This part divides two fuse bays, roofs and floors half of each, carries their covers and ties two switch modules together. Bays are 32.6 mm wide at 35 mm pitch, and 95 mm high.

Seen from the rear; depths run from the mounting face, heights from the middle.

- **Modules:** fronts at depth 60, 3 mm apart. They share H-shaped slots at heights ±41: 10 mm across, heads 2 × 5, web 1.8, 16.5 deep. The right one has 0.7 mm pockets at ±27, depth 47.5 to 50.2.
- **Covers:** 4.25 mm hinge notches at depth 120, height −42; rests at +42; 0.8 mm catches at depth 118.8, height 0.
- **Lock:** an arm swings on the left, 0.15 mm from mid-plane. The cover's hasp crosses the roof there, 3.2 to 5.4 mm out.

Live fuse end plates stand at ±24.5; 12 kV needs 14 mm of air. Fuses give off 7.5 W each; a slot may see 111 N. 90,000 yearly.

The pitch less the bay leaves 35 − 32.6 = 2.4 mm for the web. It is injection moulded in PA6-GF30 V0, which insulates and lets feet, pivots and roofs come from one tool.

Each 2 mm half roof and floor reaches the middle of its bay. From depth 95 forward their edges are cut back, leaving a 4 mm vent for the fuse's heat.

Two H feet go 15.5 mm into the modules. They are about 0.06 mm oversize and tapered, so they wedge, and two barbs drop into the pockets.

A gap runs under the web between neighbouring live end plates. Skirts reach 7 mm down into it, so the way round is 14 mm longer.

The lower 4 mm pivots stand 4.3 mm out to carry the covers; the upper ones only stop them, and stand out 1.5 mm. One 3 mm hole takes both neighbours' catches, with 0.8 mm between them. The left face is recessed 1.2 mm for the lock arm, open to the rear so that the wall slides over it. Slots beside the web pass the hasp.

The model, in CadQuery:

```python
"""Bay wall."""

import math
import cadquery as cq

PITCH = 35
GAP = 3
HALF, DEPTH, WALL, DRAFT = 47.5, 60, 2, 0.6
KEY_Z, KEY_L, KEY_H, KEY_WEB, KEY_HEAD, KEY_DEEP = 41, 10, 5, 1.8, 2, 16
WALL_BARB = 50
BARB_Z = 27
BARB_W = 6
WEB = 2.4
FRONT = 125
CROWN_Z = 32
PIVOT_Y = 120
PIVOT_Z = 42
PIVOT_D = 4
FLANGE_Y = 114
LOCK_TIP = 115.5
LOCK_Z = (29.5, 34)
BOTH = (1, -1)


def block(plane, origin, x0, x1, y0, y1, depth):
    """A drafted rib, tongue or pocket."""
    return (
        cq.Workplane(plane, origin=origin)
        .center((x0 + x1) / 2, (y0 + y1) / 2)
        .rect(abs(x1 - x0), abs(y1 - y0))
        .extrude(depth, taper=DRAFT)
    )


def peg(y, z, d, side, length):
    """A drafted peg that stands on the middle plane of the wall."""
    tip = d / 2 - length * math.tan(math.radians(DRAFT))
    return cq.Workplane(
        obj=cq.Solid.makeCone(d / 2, tip, length, cq.Vector(0, y, z), cq.Vector(side, 0, 0))
    )


def barb(root, face, width, z):
    """A tongue in the gap between two modules; its barb drops into the side of one."""
    on, side = 1 if face > root else -1, GAP / 2
    return (
        cq.Workplane("XY", origin=(0, 0, z - width / 2))
        .polyline([
            (0, root),
            (side - 0.2, root),
            (side - 0.2, face),
            (side + 0.5, face),
            (side + 0.5, face + on * 0.4),
            (side - 0.3, face + on * 2.2),
            (0, face + on * 2.2),
        ])
        .close()
        .extrude(width)
    )


SLOT_Z = PIVOT_Z + PIVOT_D / 2 + 0.1

front = FRONT - 1.2

# the web, with its crowned front
wall = (
    cq.Workplane("YZ", origin=(-WEB / 2, 0, 0))
    .polyline([
        (DEPTH, -HALF),
        (front - 3.2, -HALF),
        (front, 8 - CROWN_Z),
        (front, CROWN_Z - 8),
        (front - 3.2, HALF),
        (DEPTH, HALF),
    ])
    .close()
    .extrude(WEB)
)
wall = wall.edges("|X").edges(">>Y[-2]").fillet(3)
wall = wall.edges("|X").edges(">>Y").fillet(80)

# the H sections that tie two modules together, tapered as a wedge
over = 0.08
key_heads = (
    cq.Workplane("XZ", origin=(0, DEPTH + 1, 0))
    .rarray(KEY_L - KEY_HEAD, 2 * KEY_Z, 2, 2)
    .rect(KEY_HEAD + over, KEY_H + over)
    .extrude(0.5 + KEY_DEEP, taper=DRAFT)
)
key_webs = (
    cq.Workplane("XZ", origin=(0, DEPTH + 1, 0))
    .pushPoints([(0, KEY_Z), (0, -KEY_Z)])
    .rect(KEY_L - KEY_HEAD, KEY_WEB + over)
    .extrude(0.5 + KEY_DEEP, taper=DRAFT)
)
wall = wall.union(key_heads.union(key_webs))

for s in BOTH:
    wall = wall.union(barb(DEPTH, WALL_BARB, BARB_W, s * BARB_Z))

# one flange, as a straight length and a front that leans inwards
reach = PITCH / 2 - 0.08
inner = HALF - WALL
lean = inner - (SLOT_Z + 0.1)
flange = (
    cq.Workplane("YZ")
    .polyline([(DEPTH, inner), (FLANGE_Y, inner), (FLANGE_Y, HALF - 1.5), (106, HALF), (DEPTH, HALF)])
    .close()
    .extrude(reach, taper=DRAFT)
)
flange_front = (
    cq.Workplane("YZ")
    .polyline([
        (2 * 106 - FLANGE_Y, inner + lean),
        (FLANGE_Y, SLOT_Z + 0.1),
        (FLANGE_Y, HALF - 1.5),
        (106, HALF),
        (2 * 106 - FLANGE_Y, HALF),
    ])
    .close()
    .extrude(reach, taper=DRAFT)
)
vent = block("ZY", (PITCH / 2, 0, 0), HALF - 5, HALF + 1, 95, FRONT, 2)
bay_slot = block(
    "XZ", (0, FLANGE_Y + 1, 0), WEB / 2 + 0.05, 5.6, SLOT_Z, HALF + 1, FLANGE_Y + 1 - 92
)
rib = block("YZ", (0, 0, 0), DEPTH, DEPTH + WALL, KEY_Z - 3, HALF - 1, KEY_L / 2 + 0.3)
flange = flange.union(flange_front).cut(vent).cut(bay_slot).union(rib)

for corner in (flange, flange.mirror("XY")):
    wall = wall.union(corner).union(corner.mirror("YZ"))

for side in BOTH:
    for z, length in ((-PIVOT_Z, 5.5), (PIVOT_Z, 2.7)):  # the cover's pivot, and the peg that it shuts on
        wall = wall.union(peg(PIVOT_Y, z, PIVOT_D, side, length))

for s in BOTH:  # skirts reach down between the modules, beside the fuses' live end plates
    wall = wall.union(block("YZ", (0, 0, 0), WALL_BARB + 3, DEPTH + 1, s * 15.5, s * 36.8, WEB / 2))

# the cover's catch
catch = cq.Workplane("YZ", origin=(-WEB / 2, PIVOT_Y - 1.2, 0)).circle(1.5).extrude(WEB)
wall = wall.cut(catch)

# room for the cover lock, open to the rear so that the wall slides over it
lock_room = (
    cq.Workplane("YZ", origin=(-WEB / 2, 0, 0))
    .polyline([
        (DEPTH - 1, -5),
        (LOCK_TIP + 1.5, 25.5),
        (LOCK_TIP + 1.5, 39.6),
        (100, 39.6),
        (DEPTH - 1, LOCK_Z[1] + 1),
    ])
    .close()
    .extrude(WEB / 2, taper=DRAFT)
)
wall = wall.cut(lock_room)

result = wall
```
